Job: take the swing motor's torque to the hollow input of a robot's base gear unit, round a fixed cable tube. Datum: the input flange's upper face, z up; mm.

- Pinion: module 2.5, 37 teeth, 20°, axis 183.75 away, teeth from z −5 to 23.
- Input flange: Ø171.97, 10 thick, with eight M6 threads on Ø158, screwed from above.
- Ball bearing above: bore 100, inner ring Ø110, from z 25 to 38. Its ring turns with the gear and must be tight.
- Cable tube: Ø80, standing still inside.
- The gear unit's back lies at z −11; the housing's underside is at z 23 round the bearing, out to Ø136, and at z 28 from Ø148 outward.
- Peak torque 176 N m, up to 1000 rpm, in grease.
- Needed: 400 a year.

The centre distance and the pinion settle the teeth: 2 × 183.75 / 2.5 − 37 = 110. The peak tooth force is 176 / 0.1375 = 1280 N. Over a 24 mm face that is a light load, so wear decides the material: 16MnCr5, turned, hobbed and case-hardened.

The rim runs from z −4 to 20, inside the pinion's width and 3 mm under the housing. A recess 172 mm across and 4 mm deep drops over the input flange and centres the gear, so the eight screws only clamp. They pass through a 20 mm web. Their heads stand 6 mm over it, to z 26, and clear the housing there by 2 mm.

The bore is 84 mm and leaves 2 mm all round to the cable tube.

Above the web a short hub of 108 mm carries the bearing's seat of 100.02 mm. The hub is smaller than the 110 mm inner ring, so it touches nothing that stands still. Seat and recess are ground after hardening, because together they fix how true the gear runs. The wheel can't grind a sharp inner corner, and the radius that it leaves would hold the gear off the flange. So the recess has an undercut in that corner, 1 mm wide and 0.3 mm deep in both the wall and the floor, since both are ground; it is turned before hardening, with a radius of 0.4 mm at its bottom. Between it and the 0.5 mm chamfer at the mouth, 2.5 mm of the wall are left to centre the gear.

CAD program (build123d, mm):

```python
"""Centre gear. Levels count from the robot's foot, so the brief's z 0 is z 226 here. The sleeve is the gear unit's hollow input."""

import math
from typing import NamedTuple
from build123d import *

CENTRE = (0, 0)
PITCH = {3: 0.5, 4: 0.7, 5: 0.8, 6: 1, 8: 1.25, 10: 1.5, 12: 1.75, 14: 2, 16: 1.5}  # M16 is a fine thread, the others are coarse
CLEARANCE = {3: 3.4, 4: 4.5, 5: 5.5, 6: 6.6, 8: 9, 10: 11, 12: 13.5, 14: 15.5, 16: 17.5}
COUNTERBORE = {4: 8, 5: 10, 6: 11, 8: 15, 10: 18, 12: 20, 14: 24}
DRILL_POINT = 140
TURN_TO = {"+X": Rot(0, 90, 0), "-X": Rot(0, -90, 0), "+Y": Rot(-90, 0, 0), "-Y": Rot(90, 0, 0), "+Z": Rot(0, 0, 0), "-Z": Rot(180, 0, 0)}


class Holes(NamedTuple):
    name: str
    side: str
    level: float
    spots: list
    d: float
    depth: float
    kind: str = "drill"  # or "tap", "tap through", "ream"
    sink: tuple = None  # counterbore: diameter, depth
    above: float = 0  # metal that may stand over the level
    lean: float = 0  # degrees about y, for a hole that is drilled in a jig
    fine: float = 0  # the pitch of a fine thread, which is tapped in a jig


class Seat(NamedTuple):
    name: str
    side: str
    top: float
    floor: float
    centre: tuple
    d: float
    hole: float = 0  # diameter that is open already
    lead_in: float = 0


class Pocket(NamedTuple):
    name: str
    side: str
    top: float
    floor: float
    corners: list
    radius: float


def sign(side):
    return 1 if side[0] == "+" else -1


def point(side, level, spot=CENTRE):
    k = "XYZ".index(side[-1])
    return Vector(*spot[:k], level, *spot[k:])


def seated(side, level, spot=CENTRE, turn=0):
    """A place on a face, with z pointing out of it."""
    return Pos(point(side, level, spot)) * TURN_TO[side] * Rot(0, 0, turn)


def mouth_of(holes, spot):
    return Pos(point(holes.side, holes.level, spot)) * Rot(0, holes.lean, 0) * TURN_TO[holes.side]


def across(axis, level):
    """The sketch plane square to an axis."""
    return {"X": Plane.YZ.offset(level), "Y": Plane.XZ.offset(-level), "Z": Plane.XY.offset(level)}[axis[-1]]


def polar(radius, angle, centre=CENTRE):
    return centre[0] + radius * math.cos(math.radians(angle)), centre[1] + radius * math.sin(math.radians(angle))


def bolt_circle(d, count, first=0, centre=CENTRE, skip=()):
    return [polar(d / 2, first + k * 360 / count, centre) for k in range(count) if k not in skip]


def outline(corners, radius=0):
    """A sketch through corners; a corner's third number is its own radius."""
    flat = [c[:2] for c in corners]
    area = sum(a[0] * b[1] - a[1] * b[0] for a, b in zip(flat, flat[1:] + flat[:1]))
    with BuildSketch() as sketch:
        Polygon(*(flat if area > 0 else flat[::-1]), align=None)
        for u, v, *own in corners:
            if r := own[0] if own else radius:
                fillet(sketch.vertices().sort_by_distance((u, v, 0))[0], r)
    return sketch.sketch


def prism(axis, start, end, corners, radius=0, taper=0):
    """An outline extruded along an axis, drawn in by taper toward the end."""
    with BuildPart() as part:
        extrude(across(axis, start) * outline(corners, radius), amount=abs(end - start), dir=point(axis, math.copysign(1, end - start)), taper=taper)
    return part.part


def turned(profile, axis="Z", centre=CENTRE):
    """A profile of (radius, level) points revolved about an axis."""
    with BuildPart() as part:
        revolve(Plane.XZ * outline(profile), Axis.Z)
    return seated("+" + axis[-1], 0, centre) * part.part


def pitch_of(holes):
    return holes.fine or PITCH.get(holes.d, 0)


def tap_drill(holes):
    return round(holes.d - pitch_of(holes) + 0.001, 1)


def drill_depth(holes):
    """How deep the drill's full diameter goes."""
    return holes.depth + {"tap": 3 * pitch_of(holes), "ream": 2}.get(holes.kind, 0)


def removed(cut):
    """The solids that a machined feature takes away."""
    if isinstance(cut, Pocket):
        return [prism(cut.side, cut.floor, cut.top, cut.corners, cut.radius)]
    if isinstance(cut, Seat):
        r, mouth = cut.d / 2, cut.top - sign(cut.side) * cut.lead_in
        wall = [(r, mouth), (r + cut.lead_in, cut.top)] if cut.lead_in else [(r, cut.top)]
        return [turned([(0, cut.floor), (r, cut.floor), *wall, (0, cut.top)], cut.side, cut.centre)]
    r, deep = cut.d / 2, drill_depth(cut)
    pilot = {"tap": tap_drill(cut) / 2, "ream": r - 0.1}.get(cut.kind, r)
    mouth = [(cut.sink[0] / 2, cut.above), (cut.sink[0] / 2, -cut.sink[1]), (r, -cut.sink[1])] if cut.sink else [(r, cut.above)]
    foot = [(r, -cut.depth)] + ([(pilot, -cut.depth), (pilot, -deep)] if deep > cut.depth else [])
    tool = turned([(0, cut.above), *mouth, *foot, (0, -deep - pilot / math.tan(math.radians(DRILL_POINT / 2)))])
    return [mouth_of(cut, spot) * tool for spot in cut.spots]


def machine(cuts):
    """Cuts the features from the part that is being built."""
    add([solid for cut in cuts for solid in removed(cut)], mode=Mode.SUBTRACT)


def screw_holes(name, side, level, spots, d, depth, sunk=0, above=0):
    """Clearance holes for screws of size d, whose heads are sunk by so much."""
    return Holes(name, side, level, spots, CLEARANCE[d], depth, sink=(COUNTERBORE[d], sunk) if sunk else None, above=above)


SLEEVE_BORE, SLEEVE_FLANGE, SLEEVE_SCREWS = 84, (172, 216, 226), bolt_circle(158, 8)
GEAR_MODULE = 2.5
CENTRE_TEETH = 110
CENTRE_BEARING = (100, 125, 13)
CENTRE_BEARING_Z = 251
PRESSURE_ANGLE, BACKLASH = 20, 0.1
CENTRE_GEAR_Z, CENTRE_HUB_D, CENTRE_SEAT_D = (222, 246), 108, CENTRE_BEARING[0] + 0.02  # the ring that turns under the tooth load is tight (m5)
UNDERCUT = (1, 0.3, 0.4)  # width, depth and bottom radius, in the recess's corner, for the wheel that grinds its wall and floor


def tip_radius(module, teeth):
    return module * (teeth + 2) / 2


def gear_outline(module, teeth):
    """Involute teeth as the hob leaves them, with a tooth on +x."""
    pitch, pressure = module * teeth / 2, math.radians(PRESSURE_ANGLE)
    base, root, tip = pitch * math.cos(pressure), pitch - 1.25 * module, pitch + module
    involute = lambda angle: math.tan(angle) - angle
    half = lambda r: math.degrees((math.pi * module / 2 - BACKLASH) / 2 / pitch + involute(pressure) - involute(math.acos(min(base / r, 1))))
    start = max(base, root + 0.3 * module)
    flank = [(r, half(r)) for r in (start, (start + tip) / 2, tip)]
    foot = (root, half(start) + math.degrees(0.2 * module / root))
    left, right = [polar(r, -a) for r, a in flank], [polar(r, a) for r, a in flank[::-1]]
    with BuildLine() as tooth:
        Line(polar(foot[0], -foot[1]), left[0])
        ThreePointArc(*left)
        ThreePointArc(left[2], (tip, 0), right[0])
        ThreePointArc(*right)
        Polyline(right[2], polar(*foot), polar(foot[0], 360 / teeth - foot[1]))
    return Face(Wire([edge.rotate(Axis.Z, k * 360 / teeth) for k in range(teeth) for edge in tooth.edges()]))


def centre_gear_profile():
    r, (low, high), top = tip_radius(GEAR_MODULE, CENTRE_TEETH), CENTRE_GEAR_Z, CENTRE_BEARING_Z + CENTRE_BEARING[2]
    seat, recess = CENTRE_SEAT_D / 2, SLEEVE_FLANGE[0] / 2
    outside = [(r, low), (r, high), (CENTRE_HUB_D / 2, high), (CENTRE_HUB_D / 2, CENTRE_BEARING_Z), (seat, CENTRE_BEARING_Z), (seat, top - 1), (seat - 1, top)]
    floor, (wide, deep, radius) = SLEEVE_FLANGE[2], UNDERCUT
    undercut = [(recess, floor - wide), (recess + deep, floor - wide + deep), (recess + deep, floor + deep, radius), (recess - wide + deep, floor + deep), (recess - wide, floor)]
    inside = [(recess + 0.5, low), (recess, low + 0.5), *undercut, (SLEEVE_BORE / 2, floor), (SLEEVE_BORE / 2, top)]
    return outside, inside


def lathe_section(profile):
    outside, inside = profile
    return Plane.XZ * outline(outside + inside[::-1])


def cut_teeth(module, teeth, low, high):
    with BuildSketch(mode=Mode.PRIVATE) as gaps:
        Circle(tip_radius(module, teeth) + 2)
        add(gear_outline(module, teeth), mode=Mode.SUBTRACT)
    extrude(Plane.XY.offset(low) * gaps.sketch, amount=high - low, dir=(0, 0, 1), mode=Mode.SUBTRACT)


CENTRE_GEAR_CUTS = [screw_holes("sleeve screws", "+Z", CENTRE_GEAR_Z[1], SLEEVE_SCREWS, 6, CENTRE_GEAR_Z[1] - SLEEVE_FLANGE[2] + 1)]

with BuildPart() as gear:
    revolve(lathe_section(centre_gear_profile()), Axis.Z)
    cut_teeth(GEAR_MODULE, CENTRE_TEETH, *CENTRE_GEAR_Z)
    machine(CENTRE_GEAR_CUTS)

result = gear.part
```
